A toy quadcopter shows its heading by two bright lamps, one at each side of the nose. Design the reflector that holds one lamp. Sizes are in mm; the datum is the plane of the reflector's face, with x running back along the cheek.

1. It fills an opening 7.3 high that ends at x 8.85 with corners of 2.15 radius. A nose trim fills the opening up to about x 1.2.
2. The body's wall lies from 0.6 to 1.5 behind the datum. Inside it, each half of the body has an upright pin of 1.5 diameter at x 5.6, which ends level with the opening's edge; the pins' fronts are 2.6 behind the datum. The body splits along a line 1 below the opening's mid-height, so the piece can be laid in before closing, and must then stay in without glue or screws.
3. The lamp is a 3 mm LED with a 3.8 mm rim, centred at x 5.6. The rim's front shoulder sits 4.3 behind the datum.
4. 200,000 a year, at low cost.

ABS moulds cleanly and takes silver paint well, so the piece is moulded and then painted. The paint makes the funnel reflective.

The face is 7.5 x 7 mm, which leaves 0.15 mm to the opening's edges. It is 1.55 mm thick, so its back lies just inside the body's wall. There a flange 8.6 mm high reaches 0.65 mm behind the wall above and below. The two halves of the body trap it between their wall and their pins, which stand 0.15 mm behind the flange, and no fastener is needed.

The funnel narrows from a mouth of 6 x 5.4 mm to 3.4 mm at a depth of 2.5 mm. Behind it a sleeve with a 3.1 mm bore takes the lamp, whose rim stops on the sleeve's end. That sets the lamp's depth without a gauge, and a drop of glue keeps it there. The funnel opens forwards and the sleeve backwards, so the mould needs no slides. At its +x end the outside of the funnel's wall starts at x 8.1 at the face's back and narrows to 8.02 at its rear edge. Set in 0.1 mm from the mouth like the other sides, it would start at 7.8, lean outwards and catch in the mould by up to 0.07 mm.

CAD program (FreeCAD, mm):

```python
"""Eye."""

import math
import FreeCAD as App
import Part
from FreeCAD import Vector

WALL = 0.9
PIN_DRAFT = math.tan(math.radians(0.6))
BAND_Z = (24.5, 31.5)
TRIM_LIP = 1
EYE_X, EYE_R, EYE_T, THROAT, LAMP_X, LAMP_DEPTH = (1.2, 8.7), 2, 1.55, 2.5, 5.6, 5.3


def peg(x, y, root, tip, d, draft=PIN_DRAFT):
    """A drafted pin of diameter d at its tip. Cut away, it is a cored hole whose floor is the tip."""
    length = abs(tip - root)
    return Part.makeCone(d / 2 + draft * length, d / 2, length, Vector(x, y, root), Vector(0, 0, tip - root))


def bore(x, y, mouth, floor, d, lead=0.3):
    """A seat without draft, with a lead-in at its mouth."""
    way = Vector(0, 0, math.copysign(1, floor - mouth))
    start = Vector(x, y, mouth)
    lead_in = Part.makeCone(d / 2 + lead * 0.7, d / 2, lead, start, way)
    seat = Part.makeCylinder(d / 2, abs(floor - mouth) - lead, start + way * lead, way)
    return lead_in.fuse(seat)


def round_tail(x0, x1, height, r, thickness):
    """A plate below z = 0 with two round corners at its +x end."""
    plate = Part.makeBox(x1 - x0, height, thickness, Vector(x0, -height / 2, -thickness))
    corners = [e for e in plate.Edges
               if e.CenterOfMass.x > x1 - 0.01 and abs(e.CenterOfMass.z + thickness / 2) < 0.01
               and abs(e.CenterOfMass.y) > height / 2 - 0.01]
    return plate.makeFillet(r, corners)


def eye_section(x0, x1, half, corner, z):
    """A rectangular wire with round corners."""
    left, right, side = x0 + corner, x1 - corner, half - corner
    centres = [(right, side), (left, side), (left, -side), (right, -side)]
    arcs = [Part.makeCircle(corner, Vector(x, y, z), Vector(0, 0, 1), 90 * i, 90 * i + 90)
            for i, (x, y) in enumerate(centres)]
    edges = []
    for arc, following in zip(arcs, arcs[1:] + arcs[:1]):
        edges += [arc, Part.makeLine(arc.Vertexes[-1].Point, following.Vertexes[0].Point)]
    return Part.Wire(edges)


def reflector(wall=0):
    """The eye's funnel, or the outside of a wall round it."""
    half, neck, inset = (BAND_Z[1] - BAND_Z[0]) / 2 - 0.8, 1.7 + 0.8 * wall, wall / 9
    z = -EYE_T if wall else 0
    mouth = eye_section(EYE_X[0] + 0.7 + inset, EYE_X[1] - 0.8 + 2 * inset, half - inset, 1.3 + wall / 3, z)  # at +x the outside starts beyond the neck, so that it leaves the mould
    throat = eye_section(LAMP_X - neck, LAMP_X + neck, neck, neck - 0.1, -THROAT - wall)
    return Part.makeLoft([mouth, throat], True, True)


def make_eye():
    """A reflector that opens forward, with the lamp's sleeve behind it; its face is z = 0."""
    height = BAND_Z[1] - BAND_Z[0]
    eye = round_tail(*EYE_X, height, EYE_R, EYE_T)
    lip = height / 2 + TRIM_LIP - 0.2
    eye = eye.fuse(Part.makeBox(7.6 - 3, 2 * lip, WALL, Vector(3, -lip, -EYE_T - WALL))).removeSplitter()
    eye = eye.multiFuse([reflector(WALL), peg(LAMP_X, 0, -EYE_T, 1 - LAMP_DEPTH, 4.7)]).removeSplitter()
    eye = eye.cut(reflector()).cut(bore(LAMP_X, 0, 1 - LAMP_DEPTH, 0, 3.1, 0.2))  # 3 mm lamp
    return eye.removeSplitter()


result = make_eye()
Part.show(result)
```
